The pilot sees through a small camera in the drone's nose, and sets its tilt by hand before the flight. Design its holder, 600 a year.

Datum: the camera's pivot, with y to the rear. The camera body is 22 mm wide and high and 10 mm deep, centred on the pivot, with an M2 thread in each side on the pivot axis. It must tilt from level to 30° up, stop at both ends, and stay where it is set. Its lead leaves from the back.

The nose has two plates, 12.5 mm above and below the pivot, held apart by two round posts of 6 mm diameter at x = ±16, 10 mm ahead of the pivot. The holder is to hang on these posts without screws or rattle, and goes on before the upper plate. Keep within 30 mm behind the pivot. The camera weighs 12 g; the vibration never stops in flight.

The load is tiny, but the shape has sleeves, fins and stops in several directions. At 600 a year, PA12 printed from nylon powder does it in one piece without a mould.

Two sleeves of 9.6 mm fill the 25 mm between the plates, so the holder can't move up or down. Their bores are 6.4 mm with six small ribs that close to 5.6 mm, 0.4 mm less than the posts. A printed bore can come out 0.3 mm wide: with an overlap of only 0.08 mm the holder would then hang 0.22 mm loose and rattle, but these ribs close to 5.9 mm even then and still grip by 0.1 mm. Each sleeve has a 1 mm slit down the whole of its front, between two ribs, so that it springs open over the post.

Two fins 3 mm thick stand 22 mm apart. M2 screws through 2.4 mm holes clamp the camera between them, and friction holds the tilt. The screws have a nylon locking patch, or the vibration would work them loose. A bridge from 12 to 15 mm behind the pivot joins the fins, with a 14 × 12 mm opening for the lead.

Behind the camera each fin carries a flank with two faces, one upright and one at 30°. The camera's back meets the first when level and the second at full tilt.

The part in CadQuery (millimetres):

```python
"""Camera cradle."""

import math
import cadquery as cq

SIDES = (-1, 1)
TUBE = 25
INNER = TUBE / 2  # from the pivot up and down to the plates' inner faces
POST_X, NOSE_POST_Y = 16, -172
POST_D = 6
CAMERA_Y = -162
CAMERA_TILT_MAX = 30
CAMERA_W = 22
CAMERA_L = 10
SLEEVE_D, SLEEVE_BORE, FIN_T, FIN_HALF = 9.6, 6.4, 3, 9
CRUSH_RIBS, CRUSH_RIB_W, CRUSH_GRIP = 6, 1.2, 0.4  # ribs in each sleeve grip its standoff, even in a bore printed 0.3 mm wide
SLEEVE_SLIT = 1  # down the front of each sleeve, so that it springs open over its standoff
CRADLE_BACK = 15  # bridge behind the pivot


def sleeve_bores(y):
    """Bores with a lead-in, crush ribs and a slit in front, for a pair of standoffs."""
    ribs = (
        cq.Workplane("XY")
        .polarArray(SLEEVE_BORE / 2, 0, 360, CRUSH_RIBS)
        .rect(CRUSH_RIB_W, CRUSH_RIB_W)
        .extrude(INNER, both=True)
    )
    core = cq.Workplane("XY").circle((POST_D - CRUSH_GRIP) / 2).extrude(INNER, both=True)
    slit = (
        cq.Workplane("XY")
        .center(0, -SLEEVE_D / 2)
        .rect(SLEEVE_SLIT, SLEEVE_D)
        .extrude(INNER, both=True)
    )
    lead_in = cq.Solid.makeCone(SLEEVE_BORE / 2 + 0.5, POST_D / 2 - 0.5, 2, pnt=cq.Vector(0, 0, -INNER))
    bore = (
        cq.Workplane("XY")
        .circle(SLEEVE_BORE / 2)
        .extrude(INNER, both=True)
        .cut(ribs)
        .union(core)
        .union(slit)
        .union(cq.Workplane(obj=lead_in))
    )
    left, right = [bore.translate((s * POST_X, y, 0)) for s in SIDES]
    return left.union(right)


post_y, fin_x = NOSE_POST_Y - CAMERA_Y, (CAMERA_W + FIN_T) / 2
back, tilt = CAMERA_L / 2, math.radians(CAMERA_TILT_MAX)
knee = -back * math.tan(tilt / 2)
bores = sleeve_bores(post_y)

outer_x, inner_x = fin_x + FIN_T / 2, CAMERA_W / 2
cradle = (
    cq.Workplane("XY")
    .polyline([
        (-outer_x, post_y + 2),
        (-inner_x, post_y + 2),
        (-inner_x, CRADLE_BACK - FIN_T),
        (inner_x, CRADLE_BACK - FIN_T),
        (inner_x, post_y + 2),
        (outer_x, post_y + 2),
        (outer_x, CRADLE_BACK),
        (-outer_x, CRADLE_BACK),
    ])
    .close()
    .extrude(FIN_HALF, both=True)
    .edges("|Z")
    .filter(lambda e: e.Center().y > 0)
    .fillet(1.5)
)
sleeves = (
    cq.Workplane("XY")
    .pushPoints([(s * POST_X, post_y) for s in SIDES])
    .circle(SLEEVE_D / 2)
    .extrude(INNER, both=True)
)
cradle = cradle.union(sleeves)

for s in SIDES:  # the camera's back meets one face of each flank when level and the other at full tilt
    flank = (
        cq.Workplane("YZ", origin=(s * CAMERA_W / 2, 0, 0))
        .polyline([
            (back, -FIN_HALF),
            (CRADLE_BACK - 1, -FIN_HALF),
            (CRADLE_BACK - 1, FIN_HALF),
            (back + (FIN_HALF - knee) * math.tan(tilt), FIN_HALF),
            (back, knee),
        ])
        .close()
        .extrude(-s * FIN_T)
    )
    cradle = cradle.union(flank)

pivot = cq.Workplane("YZ").circle(2.4 / 2).extrude(POST_X, both=True)  # M2 pivot screws
lead = (  # way for the camera's lead
    cq.Workplane("XZ", origin=(0, CRADLE_BACK, 0))
    .rect(14, 12)
    .extrude(FIN_T)
    .edges("|Y")
    .fillet(3)
)

result = cradle.cut(bores).cut(pivot).cut(lead)
```
